- Keeps run-off water out of a flat electrical box under its screwed lid.
- Datum: the middle of the box's rim. The rim is 520 mm long and 134 mm wide. Its long walls are 2.7 mm thick, and each end is closed by a block 12 mm thick. A rubber cable seal, 2 mm thick, is bonded to each block's outer face and ends 1.2 mm below the rim; this part reaches out over it.
- Eight M4 screws: at x = ±254 and ±56 mm, y = 29.5 and -55 mm. The inner four pass 12 mm posts, level with the rim.
- Round each screw a stop, 7.5 mm across, holds the lid 2 mm above the rim.
- Water may creep down the screws but must not get into the box.
- The lid is opened now and then for service; this part should stay on it in one piece.
- 30 a year.

The stops fix the closed gap at 2 mm, so I take closed-cell foam 3 mm thick. It is squeezed by a third, enough to seal an uneven rim without bowing the lid.

It is one piece, cut from sheet by laser, since 30 a year doesn't justify a die. The outside is 524 × 134 mm. The strip is 8 mm wide on the long walls, which gives the thin edge room to wander, and 16 mm on the end blocks.

Two cross bars, 16 mm wide, run over the posts. Foam therefore surrounds all eight screws, and water that follows a thread stays outside the sealed room. The bars also keep the long frame in shape while it is bonded to the lid. The holes are 7.9 mm, just clear of the stops.

The model, in CadQuery:

```python
"""Lid gasket. Closed-cell foam on the walls, the gland blocks and the posts, so every screw passes outside the sealed room. The middle of the rim is at x = 0, y = -387."""

import cadquery as cq

SADDLE_BOLTS = (357.5, 442)
BOX_L = 520
BOX_OUT = 454
BOX_IN = 320
GLAND_T = 12
CABLE_SEAL_T = 2
POST_X = 56
GASKET_T = 3
GASKET_W = 8
STOP_D = 7.5
BOX_BOLTS = [(s * (BOX_L - GLAND_T) / 2, -m) for s in (-1, 1) for m in SADDLE_BOLTS]
POSTS = [(s * POST_X, -m) for s in (-1, 1) for m in SADDLE_BOLTS]
LID_BOLTS = BOX_BOLTS + POSTS
BOX_W, BOX_MIDDLE = BOX_OUT - BOX_IN, (BOX_OUT + BOX_IN) / 2

rim = (
    cq.Workplane("XY", origin=(0, -BOX_MIDDLE, 0))
    .rect(BOX_L + 2 * CABLE_SEAL_T, BOX_W)
    .rect(BOX_L - 2 * (GLAND_T + CABLE_SEAL_T), BOX_W - 2 * GASKET_W)
    .extrude(GASKET_T)
)
ribs = (
    cq.Workplane("XY", origin=(0, -BOX_MIDDLE, 0))
    .pushPoints([(-POST_X, 0), (POST_X, 0)])
    .rect(2 * GASKET_W, BOX_W)
    .extrude(GASKET_T)
)
holes = cq.Workplane("XY").pushPoints(LID_BOLTS).circle(STOP_D / 2 + 0.2).extrude(GASKET_T)

result = rim.union(ribs).cut(holes)
```
